The whole 325 g battery of a small drone hangs from its lid by magnets, 6.5 N at full thrust, and comes off by hand in rain. From the middle of the contact block (17 x 6.4) on the mating face, y aft, the aircraft has 6 x 3 mm magnets at x ±8.5, y -64.7 and 43.3, 10 N a pair with their like, and between them tapered sockets, 3.8 at the mouth, 10° a side and 2.6 deep, the rear one 1 mm longer along y. The tub below is 46.2 wide, runs from y -78.2 to 81.3 with 6.6 corners and a 1.05 wall, and ends 3.7 under the face; solder tongues reach to 1.9 under it, an insulating fin at x -19 to -9.6, y ±1, to 1.2 and the cells to 4.1, and near the magnets the circuit board leaves all beyond x ±3.9 free; 600 a year.

Lithium cells lie right beneath, so the lid is moulded in flame-retardant PC-ABS V0. It is a shallow tray with a 1.05 mm wall, parted at the seam, and clears the solder tongues by 0.85 mm and the insulating fin by 0.15 mm.

Four pockets, 6.1 across and 3 deep, open to the mating face, so the magnets meet without a gap and keep their full 10 N. Together they hold 40 N against the 6.5 N of flight. A 1 mm floor closes each pocket toward the cells and leaves 0.1 mm above them.

Magnets resist sliding poorly, so two tapered keys, 2.4 high, stand between them and take the shear. They guide the pack in by feel.

The contact window has 0.1 mm all round the block. Left open, this gap would let rain run through to the live circuit board while the pack is off, so the seam's adhesive fills it. A bead is laid round the block's sides before the lid comes down over them, with tape over the contacts to keep them clean. Whatever rises above the face is wiped off before it sets, so that the magnets still meet. Along the long sides, eight tongues, 12 mm long, reach 1.2 mm into the tub with 0.1 mm of play and line up the seam sideways while its adhesive sets. Along y they hold nothing; there the contact block in its window sets the lid, to 0.1 mm either way.

The model, in CadQuery:

```python
"""Battery lid, in the aircraft's coordinates: the mating face looks up at z = 34, and the middle of the contact block is at x = 0, y = 20.7."""

import math
import cadquery as cq

DRAFT = 1
GLUE = 0.1
MAGNET_H = 3
MAGNET_Y = (-44, 64)
MAGNET_D, MAGNET_X = 6, 8.5  # hub to battery: grade N52, 10 N a pair
MAGNETS = [(x, y) for y in MAGNET_Y for x in (-MAGNET_X, MAGNET_X)]
KEYS = [(0, y) for y in MAGNET_Y]
KEY_D = 2.8
KEY_H = 2.4
KEY_TAPER = 10
CONTACT = (17, 6.4)
HUB_Z = 34
CELL_MID = 20.7
PACK_HALF = 23.1
PACK_Y = (-57.5, 102)
PACK_SEAM = 30.3
PACK_WALL = 1.05


def tan(degrees):
    return math.tan(math.radians(degrees))


def boss(d, root, tip, places, draft=DRAFT / 2):
    """Drafted posts: d across at the tip, wider at the root."""
    length, way = abs(tip - root), cq.Vector(0, 0, math.copysign(1, tip - root))
    post = cq.Solid.makeCone(d / 2 + length * tan(draft), d / 2, length, cq.Vector(0, 0, 0), way)
    return cq.Workplane("XY", origin=(0, 0, root)).pushPoints(places).eachpoint(lambda loc: post.moved(loc), True)


def rib(x, y, width, length, root, tip, draft=DRAFT / 2):
    """A drafted rib, of these sizes at its tip."""
    grow = abs(tip - root) * tan(draft)
    return (
        cq.Workplane("XY", origin=(x, y, root))
        .rect(width + 2 * grow, length + 2 * grow)
        .workplane(offset=tip - root)
        .rect(width, length)
        .loft(ruled=True)
    )


def slab(width, length, radius):
    return cq.Sketch().rect(width, length).vertices().fillet(radius)


def pack_body(inset, z):
    """The pack from its seam to the level z."""
    plan = slab(2 * (PACK_HALF - inset), PACK_Y[1] - PACK_Y[0] - 2 * inset, 6.6 - inset)
    return (
        cq.Workplane("XY", origin=(0, sum(PACK_Y) / 2, PACK_SEAM))
        .placeSketch(plan)
        .extrude(z - PACK_SEAM, taper=DRAFT / 2)
        .faces(">Z")
        .edges()
        .fillet(2.4 - inset)
    )


lid = pack_body(0, HUB_Z).cut(pack_body(PACK_WALL, HUB_Z - PACK_WALL))

inner = PACK_HALF - PACK_WALL - GLUE
for side in (-1, 1):  # tongues that locate it in the tub
    for y in (-40, 0, 40, 80):
        lid = lid.union(rib(side * (inner - 0.45), y, 0.9, 12, HUB_Z - 0.9, PACK_SEAM - 1.2))
        lid = lid.union(
            cq.Workplane("XY", origin=(side * (inner + 0.15), y, PACK_SEAM))
            .box(0.3, 12, HUB_Z - 1.6 - PACK_SEAM, centered=(True, True, False))
        )

# Magnet pockets that open to the mating face
lid = lid.union(boss(MAGNET_D + 2.2, HUB_Z - 0.5, HUB_Z - MAGNET_H - 1, MAGNETS))
lid = lid.cut(
    cq.Workplane("XY", origin=(0, 0, HUB_Z - MAGNET_H))
    .pushPoints(MAGNETS)
    .circle((MAGNET_D + GLUE) / 2)
    .extrude(MAGNET_H)
)

lid = lid.union(boss(KEY_D, HUB_Z, HUB_Z + KEY_H, KEYS, KEY_TAPER))

contact_window = (
    cq.Workplane("XY", origin=(0, CELL_MID, HUB_Z - PACK_WALL))
    .placeSketch(slab(CONTACT[0] + 2 * GLUE, CONTACT[1] + 2 * GLUE, 1.6))
    .extrude(PACK_WALL)
)
lid = lid.cut(contact_window)  # the seam's adhesive fills the gap round the block

result = lid
```
